The operator of a snow thrower steers, pushes and hauls back with gloved hands on two steel tubes. Each tube's end needs a hand grip.

1. The tube is 25.4 mm across, straight, with an open end.
2. A trigger's housing ends 138.5 mm before the tube's end. The grip stays behind it.
3. On top of the tube, 120 mm before its end, sits a 5 mm screw whose head is 11 mm across and 4 mm high. It may be used to hold the grip, and is fitted after it.
4. A clutch lever folds down over the grip's front 110 mm. Its hollow is 35 mm across, and nothing may stand up under it.
5. The grip must not come off under a pull of 200 N, nor turn.
6. Frost, sun, petrol splashes on the gloves. 100,000 a year.

Cold hands want something soft that doesn't conduct, so this is EPDM rubber, which stands frost and sunlight. Petrol swells it, a shortfall I accept. It is transfer moulded in two halves over a core pin.

The bore is 25.0 mm, 0.4 mm under the tube, so it grips by stretch. That alone won't stand 200 N when wet. A 12 mm hole through the top wall, 18 mm from the open end, lets the screw's head sit in the rubber as a peg. Between it and the open end 12 mm of rubber resist the pull, at about 2 MPa in shear. The wall is 4.5 mm, so the 4 mm head stays below the surface and the lever closes over it.

The outside is 34 mm, which fits the lever's hollow. At the rear, beyond the lever's reach, a 38 mm collar keeps the hand from sliding off. A 4 mm end wall covers the tube's edge and sets how far the grip goes on.

The part in FreeCAD (millimetres):

```python
"""Grip. z runs rearward from its open end, so the tube's end lies at z = 138; +x is up."""

import math

import FreeCAD as App
import Part
from FreeCAD import Vector

PIPE_D = 25.4
GRIP_FROM = 176
GRIP_L = 142
GRIP_R = 17
GRIP_SCREW = GRIP_FROM + 18

bore = PIPE_D / 2 - 0.2
c45 = math.cos(math.radians(45))

front_round = Part.Arc(
    Vector(GRIP_R - 1, 0, 0),
    Vector(GRIP_R - 1 + c45, 0, 1 - c45),
    Vector(GRIP_R, 0, 1),
).toShape()
outside = Part.makePolygon([
    Vector(GRIP_R, 0, 1),
    Vector(GRIP_R, 0, 5),
    Vector(GRIP_R - 1, 0, 6.5),
    Vector(GRIP_R, 0, 8),
    Vector(GRIP_R, 0, GRIP_L - 8),
    Vector(GRIP_R + 2, 0, GRIP_L - 5),
    Vector(GRIP_R + 2, 0, GRIP_L - 2),
])
rear_round = Part.Arc(
    Vector(GRIP_R + 2, 0, GRIP_L - 2),
    Vector(GRIP_R + 2 * c45, 0, GRIP_L - 2 + 2 * c45),
    Vector(GRIP_R, 0, GRIP_L),
).toShape()
inside = Part.makePolygon([
    Vector(GRIP_R, 0, GRIP_L),
    Vector(0, 0, GRIP_L),
    Vector(0, 0, GRIP_L - 4),
    Vector(bore, 0, GRIP_L - 4),
    Vector(bore, 0, 0),
    Vector(GRIP_R - 1, 0, 0),
])
profile = Part.Wire([front_round] + outside.Edges + [rear_round] + inside.Edges)
grip = Part.Face(profile).revolve(Vector(0, 0, 0), Vector(0, 0, 1), 360)

screw_hole = Part.makeCylinder(
    12 / 2, 2 * 6, Vector(GRIP_R - 6, 0, GRIP_SCREW - GRIP_FROM), Vector(1, 0, 0)
)

result = grip.cut(screw_hole)
Part.show(result)
```
